Design the forearm part of a close-fitting sleeve for a weak, often stiff right arm. Distances are down the straight arm from the shoulder's centre.

At 310 mm it is sewn to the sleeve's elbow part. It must end at 506 mm. A band 32 mm wide is wrapped round it from 474 to 506 mm after dressing, and carries a small motion sensor that must not shift on the arm. The forearm measures 90 × 86 mm at 330 mm, 60 × 56 at 480 and 55 × 51 at 506.

A helper, or the wearer's left hand, has to get it on and off over a fist of 250 mm girth. It is worn indoors against the skin for an hour or more. Twenty a year.

The wrist end is about 170 mm round and the fist 250. Knit would have to stretch by almost half over a stiff hand, so the sleeve opens along its whole length.

It is one piece of stretch knit, 1 mm thick, cut flat and made up round the arm's form with 0.3 mm of ease. A close fit matters at the wrist, where loose cloth would let the sensor's band wander.

A gap of 5 mm runs from end to end for a concealed zip. It lies 28° forward of the arm's outer side, where the left hand and the eye reach it. Both ends are cut square: one for the elbow seam at 310 mm, the other level with the band's edge at 506 mm. The band closes over the zip afterwards, so it isn't sewn across it.

CAD program (CadQuery, mm):

```python
"""Lower sleeve."""

import math
import cadquery as cq

ARM = [  # z from the shoulder's centre with the arm straight; to the outer side, to the inner side, half depth
    (-530, 19, 31, 23),
    (-480, 25, 35, 28),
    (-450, 31, 38, 32),
    (-400, 37, 42, 38),
    (-330, 44, 46, 43),
    (-280, 43, 43, 42),
    (-230, 46, 45, 45),
    (-170, 52, 46, 49),
    (-145, 53, 43.5, 49),
    (-120, 53, 41, 49),
    (-85, 51, 32, 46),
    (-55, 42, 20, 36),
]
AROUND = 48  # points round a section
UPPER_ARM = 280
KNIT = (0.3, 1.3)
ELBOW_HALF, WRIST_BAND = 30, (474, 506)
SLEEVE_ZIP, SLEEVE_ZIP_HALF = 28, 2.5  # its angle round the arm


def even(rows, count):
    """Rows at even steps, on curves that pass through the given ones and never overshoot them."""
    steps = [math.hypot(b[0] - a[0], b[1] - a[1]) for a, b in zip(rows, rows[1:])]
    rates = [[(v - u) / h for u, v in zip(a, b)] for a, b, h in zip(rows, rows[1:], steps)]
    slopes = [rates[0], *([2 * p * q / (p + q) if p * q > 0 else 0 for p, q in zip(a, b)] for a, b in zip(rates, rates[1:])), rates[-1]]
    out = []
    for i in range(count):
        s, k = i * sum(steps) / (count - 1), 0
        while k < len(steps) - 1 and s > steps[k]:
            s, k = s - steps[k], k + 1
        t, h = s / steps[k], steps[k]
        out.append([(1 + 2 * t) * (1 - t) ** 2 * a + t * (1 - t) ** 2 * h * p + t * t * (3 - 2 * t) * b + t * t * (t - 1) * h * q
                    for a, b, p, q in zip(rows[k], rows[k + 1], slopes[k], slopes[k + 1])])
    return out


def turns(count=AROUND):
    return [math.radians(70 + 360 * k / count) for k in range(count)]


def arm_ring(row):
    z, outer, inner, half = row
    return [cq.Vector((outer - inner + (outer + inner) * math.cos(t)) / 2, half * math.sin(t), z) for t in turns()]


def grown(rings, height):
    """The rings moved outward, square to their surface; the first and the last stay flat."""
    out = []
    for i, ring in enumerate(rings):
        flat = (ring[AROUND // 3] - ring[0]).cross(ring[2 * AROUND // 3] - ring[0])
        along = [rings[i + 1][k] - rings[i - 1][k] if 0 < i < len(rings) - 1 else flat for k in range(AROUND)]
        out.append([p + (ring[(k + 1) % AROUND] - ring[k - 1]).cross(along[k]).normalized() * height for k, p in enumerate(ring)])
    return out


def closed(ring):
    return cq.Wire.assembleEdges([cq.Edge.makeSpline(ring, periodic=True, parameters=list(range(len(ring) + 1)))])


def arm(height):
    """The straight arm's form, hanging from the shoulder's centre, with its outer side toward +X."""
    rings = [arm_ring(row) for row in even(ARM, 26)]
    return cq.Workplane(obj=cq.Solid.makeLoft([closed(ring) for ring in grown(rings, height)]))


def down(start, end):
    """The stretch of the arm between two distances from the shoulder."""
    return cq.Workplane("XY", origin=(0, 0, -end)).box(180, 180, end - start, centered=(True, True, False))


def slit(angle, half):
    return (
        cq.Workplane("XY", origin=(0, 0, -600))
        .box(150, 2 * half, 600, centered=(False, True, False))
        .rotate((0, 0, 0), (0, 0, 1), angle)
    )


# open from end to end, for the sleeve's zip
stretch = down(UPPER_ARM + ELBOW_HALF, WRIST_BAND[1]).cut(slit(SLEEVE_ZIP, SLEEVE_ZIP_HALF))

result = arm(KNIT[1]).intersect(stretch).cut(arm(KNIT[0]))
```
